A spring latch on a robot's side door needs something on the bay's mild-steel wall to catch behind, strong enough for 100 N of outward pull from the seal and a tugging hand. Measured from the wall's inner face, the mouth plane and the latch's centre height, the bolt is 14 mm wide and centred 16 mm from the wall; its front face lies 4.7 mm behind the mouth, and its tip is 24.9 mm below the latch's centre when shut and 18.4 mm when drawn back. The door's foam seal fills the first 2 mm behind the mouth, the latch's body reaches 18.9 mm below its centre, and the volume is 800 a year.

There are only 2.7 mm between the seal and the bolt, so the catch has to be a thin leg standing out from the wall. A 2 mm sheet fits, with 0.5 mm to the seal and 0.2 mm to the bolt.

Bending at the fold settles the thickness: 100 N × 14 mm on a section 14 × 2 mm gives 150 MPa, under the 235 MPa at which S235 yields. A 1.5 mm leg would reach about 270 MPa.

The leg is 26 mm long and passes the bolt's far edge by 3 mm. Its upper edge stands 20.5 mm below the latch's centre, so the shut bolt overlaps it by 4.4 mm and the drawn bolt clears it by 2.1 mm. A second leg, 18 mm long, lies along the wall for welding. The angle is laser-cut and folded once.

The part in FreeCAD (millimetres):

```python
"""Latch keeper."""

import math
import FreeCAD as App
import Part
from FreeCAD import Vector

KEEPER = (26, 18, 14)
TUB_T = 2


def make_latch_keeper():
    """An angle on the bay's wall; the latch's bolt drops behind its longer leg.

    x = 0 is the wall's inner face; y runs into the bay from 2.5 mm behind the mouth; z = 0 lies 27.5 mm below the latch's centre.
    """
    length, width, height = KEEPER
    z = -height / 2
    inner = TUB_T
    outer = inner + TUB_T
    # the bend's centre lies at (outer, outer)
    outer_mid = outer - outer * math.sqrt(0.5)
    inner_mid = outer - inner * math.sqrt(0.5)

    section = Part.Wire([
        Part.LineSegment(Vector(0, width, z), Vector(0, outer, z)).toShape(),
        Part.Arc(Vector(0, outer, z), Vector(outer_mid, outer_mid, z), Vector(outer, 0, z)).toShape(),
        Part.LineSegment(Vector(outer, 0, z), Vector(length, 0, z)).toShape(),
        Part.LineSegment(Vector(length, 0, z), Vector(length, TUB_T, z)).toShape(),
        Part.LineSegment(Vector(length, TUB_T, z), Vector(outer, TUB_T, z)).toShape(),
        Part.Arc(Vector(outer, TUB_T, z), Vector(inner_mid, inner_mid, z), Vector(TUB_T, outer, z)).toShape(),
        Part.LineSegment(Vector(TUB_T, outer, z), Vector(TUB_T, width, z)).toShape(),
        Part.LineSegment(Vector(TUB_T, width, z), Vector(0, width, z)).toShape(),
    ])
    return Part.Face(section).extrude(Vector(0, 0, height))


result = make_latch_keeper()
Part.show(result)
```
